A belt pulley in a robot's wrist has one side left open so that its grooves can be cut. This ring closes that side and keeps the belt on.

- The pulley is aluminium. It ends in a step 59 mm in diameter and 1 mm long, beside the teeth.
- Tooth tips are at 65.7 mm. The back of the belt runs at 69.7 mm.
- The belt is 9 mm wide and pulls up to 106 N; only its edge touches the ring.
- A fixed wall stands 1 mm beyond the end of the step.
- There is no room for screws, and the ring must not work loose as the pulley reverses.
- Yearly need: 1,000.

With no room for screws, the ring holds by a press fit. Its bore is 58.92 mm, 0.08 mm under the step. Even if the ring took up all of that stretch, its hoop stress would be 0.08 / 59 × 69,000 = 94 MPa, well below the yield of aluminium 6061-T6. Ring and pulley are both aluminium, so the fit does not change as they warm.

The thickness is 1 mm, the length of the step, which keeps the full 1 mm of air to the wall. The outside is 70 mm. That stands 2.15 mm above the tooth tips and just covers the belt's full thickness.

The ring is turned, parted off and anodised. Its edges have 0.1 mm chamfers, which start it squarely on the step and take the burr off where the belt rubs.

CAD program (OpenSCAD, mm):

```openscad
// J6 pulley flange.

$fn = 256;

LEAD = 0.1;  // lead-in chamfers

RIM_T = 1;
BIG_STEP = 59;
RIM_FIT = 0.08;
RIM_D = 70;

outer = RIM_D / 2;
inner = (BIG_STEP - RIM_FIT) / 2;

// A half section (r, z), revolved about z.
rotate_extrude()
    polygon([
        [outer - LEAD, 0],
        [outer, LEAD],
        [outer, RIM_T - LEAD],
        [outer - LEAD, RIM_T],
        [inner + LEAD, RIM_T],
        [inner, RIM_T - LEAD],
        [inner, LEAD],
        [inner + LEAD, 0]
    ]);
```
